A phone clamp has a plate 35.6 mm high with a sliding jaw at each end, and this is the jaw on the right. Measure outward from the seam where it closes on the plate, and forward from the clamp's swivel centre: the plate's front is at 8.1 mm, and the jaw's two M2 rods arrive 5.0 mm forward and 13 mm above and below, with 4.2 mm of thread, each pulling with up to 9 N. The opposite jaw's rods, with 4 mm heads and a hex socket, end facing this jaw, 4.1 mm forward and 7.5 mm above and below; they stand out a little until driven home, and the driver has to reach them past this jaw. It grips phones 7 to 9 mm thick through a rubber pad 1.1 mm thick, hides little of the screen, and takes a 50 g light on an ISO 518 foot from the rear. It is for indoor use, 100,000 yearly.

I mould it in ABS, drawn along the rods, with one slide from the rear for the accessory shoe. Two holes are then tapped M2, 4.8 mm deep, so the rods screw straight in without nuts.

The mouth for the phone's edge is 3.5 mm deep. At its floor, 12.7 mm between back and hook less two pad thicknesses leaves 10.5 mm, enough for a 9 mm phone. Only the two corner tips reach back to the seam; between them the front lip is cut back by 2 mm, so it covers less screen.

The shoe's floor lies 6.6 mm out, with a slot 18.7 × 2.1 mm and a 12.6 mm opening. It is open behind and stopped in front, and a 0.4 mm chamfer leads the light's foot in.

For the opposite rods there are two 4.2 mm pockets, 4 mm deep, where the heads can stand out. From each a 2.8 mm hole runs on through the shoe's floor for the driver.

The part in CadQuery (millimetres):

```python
"""Right jaw."""

import math
import cadquery as cq

DRAFT = 0.6
SIDES = (-1, 1)
CLAMP_FRONT = -8.1
BACK_CROWN = -0.2
BACK_EDGE = -3.4
LANES = {1: (-5, 13), -1: (-4.1, 7.5)}
HEAD_LANE = 4.2
ROD_D = 2
ROD_PITCH = 0.4
JAW_TAP_L = 4.8
JAW_DRILL_L = 5.4
HEAD_POCKET = 4
JAW_ROWS = [(0, -0.2, -25.8, 37.4, 1.9), (2.4, -0.35, -25.7, 37, 2.3), (4.6, -0.65, -25.4, 35.6, 3), (6.6, -1.2, -24.8, 32.8, 3.7),
            (8.2, -2.1, -23.9, 28.8, 4.2), (9.4, -3.3, -22.7, 23.6, 4.4), (10.1, -4.7, -21.3, 18, 4.2), (10.45, -6.6, -19.6, 11, 3.6)]
JAW_FACE = 3.5
JAW_HOOK_Y = -22
JAW_LIP = 2
JAW_LIP_H = 28.6
SHOE_FLOOR, SHOE_SLOT_W, SHOE_SLOT_T, SHOE_OPEN, SHOE_END, SHOE_LIP_Y = 6.6, 18.7, 2.1, 12.6, -19.6, -5.3  # ISO 518 accessory shoe
SHOE_LEAD, SHOE_HOLE_D = 0.4, 2.8  # the driver reaches the left jaw's rods through two holes in the right jaw's shoe


def lean(length, draft=DRAFT):
    return length * math.tan(math.radians(draft))


def jaw_section(x, back, front, height, corner):
    """Bowed on all four sides; at the seam its back follows the plate's."""
    k = height / JAW_ROWS[0][3]
    near, far, h = back + (BACK_EDGE - BACK_CROWN) * k * k, front + 1.1 * k * k, height / 2
    section = (
        cq.Sketch()
        .arc((near, -h + 0.8), (back, 0), (near, h - 0.8))
        .arc((near, h - 0.8), ((near + far) / 2, h), (far, h - 0.4))
        .arc((far, h - 0.4), (front, 0), (far, -h + 0.4))
        .arc((far, -h + 0.4), ((near + far) / 2, -h), (near, -h + 0.8))
        .assemble()
        .vertices()
        .fillet(corner)
        .reset()
    )
    return section.faces().val().outerWire().moved(cq.Plane.named("YZ", (x, 0, 0)).location)


def jaw_mouth(height=60):
    """The room for the phone's edge, between the plate's face and the hooked tips."""
    return (
        cq.Workplane("XY")
        .polyline([(-1, JAW_HOOK_Y - 1), (JAW_FACE, JAW_HOOK_Y + 0.8), (JAW_FACE, CLAMP_FRONT - 0.4), (-1, CLAMP_FRONT + 0.1)])
        .close()
        .extrude(height / 2, both=True)
        .edges("|Z").edges(">X")
        .fillet(2.2)
    )


def jaw_lip_relief():
    """Between its two tips the front lip is lower."""
    return (
        cq.Workplane("XZ", origin=(0, JAW_HOOK_Y + 3, 0))
        .polyline([(-1, -JAW_LIP_H / 2 - 1.2), (JAW_LIP, -JAW_LIP_H / 2), (JAW_LIP, JAW_LIP_H / 2), (-1, JAW_LIP_H / 2 + 1.2)])
        .close()
        .extrude(25)
        .edges("|Y").edges(">X")
        .fillet(1.6)
    )


def jaw_shoe():
    start = 12
    length = start - SHOE_END
    grow = 2 * lean(length, 0.5)
    slot = (
        cq.Workplane("XZ", origin=(SHOE_FLOOR + SHOE_SLOT_T / 2, start, 0))
        .rect(SHOE_SLOT_T + grow, SHOE_SLOT_W + grow)
        .extrude(length, taper=0.5)
    )
    opening = (
        cq.Workplane("XZ", origin=(SHOE_FLOOR + 4, start, 0))
        .rect(6, SHOE_OPEN + grow)
        .extrude(length, taper=0.5)
    )
    entry = (
        cq.Workplane("XZ", origin=(SHOE_FLOOR + 4, start, 0))
        .rect(6, SHOE_SLOT_W + grow)
        .extrude(start - SHOE_LIP_Y, taper=0.5)
    )
    return slot.union(opening).union(entry)


def pocket(at, width, height, length, corner):
    """A drafted pocket with round corners that starts at `at` and narrows along x."""
    outline = cq.Sketch().rect(width, height).vertices().fillet(corner).reset()
    return cq.Workplane("YZ", origin=at).placeSketch(outline).extrude(length, taper=DRAFT)


def pegs(points, d, length, draft=0):
    """Round bars along x that start at the seam."""
    made = cq.Workplane("YZ").pushPoints(points).circle(d / 2)
    return made.extrude(length, taper=draft) if draft else made.extrude(length)


(rod_y, lane), (other_y, other_lane) = LANES[1], LANES[-1]
jaw_holes = [(rod_y, s * lane) for s in SIDES]
other_rods = [(other_y, s * other_lane) for s in SIDES]

made = (
    cq.Workplane(obj=cq.Solid.makeLoft([jaw_section(*row) for row in JAW_ROWS]))
    .cut(jaw_mouth())
    .cut(jaw_lip_relief())
    .cut(jaw_shoe())
)
# Lead-in at the back edge of the shoe's floor
made = made.edges(cq.selectors.NearestToPointSelector((SHOE_FLOOR - 0.16, -1.4, 0))).chamfer(SHOE_LEAD)

# Holes for the rods' threads; cored out behind the seam and under the pad
made = made.cut(pegs(jaw_holes, ROD_D - ROD_PITCH, JAW_DRILL_L))
made = made.cut(pegs(jaw_holes, ROD_D, JAW_TAP_L))
made = made.cut(pocket((0, -4.6, 0), 4.2, 2 * lane - 5.6, SHOE_FLOOR - 1.5, 1))
for s in SIDES:
    made = made.cut(pocket((JAW_FACE - 0.5, -15, s * 12.2), 8.4, 2.6, 3.6, 1))

# the left jaw's rods stand out into these pockets until they are screwed home
made = made.cut(pegs(other_rods, HEAD_LANE, HEAD_POCKET, DRAFT))
made = made.cut(pegs(other_rods, SHOE_HOLE_D, SHOE_FLOOR + 0.5))

result = made
```
